On our drone two fixed booms, carbon tubes of 16 mm, are held between two hub plates that stand 22 mm apart. Please design the lower half of the clamp. Take the tube's axis as datum: it lies midway, 11 mm above the lower plate's face. The upper half is a separate cap that should squeeze the tube before the halves touch. Both plates have 2.7 mm holes 10.5 mm to each side of the axis. The saddle must hold to the lower plate on its own, so that the boom can be laid in before the hub is closed. Each boom has two clamps, 53 mm apart, and the rotor's 16 N at the far end loads a clamp with up to 95 N. Along the boom there is room for 12 mm. We need 120 a year.

The saddle has to take screws from both sides on the same two axes, so I thread it M2.5 right through: the lower plate is screwed on from below, the cap from above. The thread's axis is only 2.5 mm from the tube's surface. A 3.5 mm insert in plastic would leave 0.75 mm of wall, while a thread cut in metal leaves 1.25 mm. That decides for aluminium 6061-T6, milled.

The block is 27 mm wide and 8 mm long along the boom. It is 10.7 mm high, from the plate to 0.3 mm short of the tube's axis. With a matching cap that leaves a 0.6 mm gap, so the screws grip the tube. Under the tube 3 mm of metal remain. At 95 N each of the two screws carries about 48 N, which is little for M2.5 in aluminium.

The part in build123d (millimetres):

```python
"""Clamp saddle. Tapped M2.5 right through: the bottom plate is screwed to it from below, the cap from above.

Drawn upside down about the tube's axis, which runs along z: the face that sits on the bottom plate lies at y = 11.
"""

from build123d import *

TUBE_D = 16
HUB_GAP = 22
CLAMP_W = 27
CLAMP_T = 8
CLAMP_BOLT_X = 10.5
CLAMP_SPLIT = 0.6
CUT = Mode.SUBTRACT


def boss(d, start, end, mode=Mode.ADD):
    way = Vector(end) - Vector(start)
    extrude(Face(Wire.make_circle(d / 2, Plane(start, z_dir=way))), way.length, dir=way.normalized(), mode=mode)


def drill(d, start, end):
    boss(d, start, end, CUT)


hole = 2.5

with BuildPart() as clamp:
    with BuildSketch():
        with Locations((0, CLAMP_SPLIT / 2)):
            Rectangle(CLAMP_W, (HUB_GAP - CLAMP_SPLIT) / 2, align=(Align.CENTER, Align.MIN))
        Circle(TUBE_D / 2, mode=CUT)
    extrude(amount=CLAMP_T / 2, both=True)
    for x in (-CLAMP_BOLT_X, CLAMP_BOLT_X):
        drill(hole, (x, 0, 0), (x, HUB_GAP / 2, 0))

result = clamp.part
```
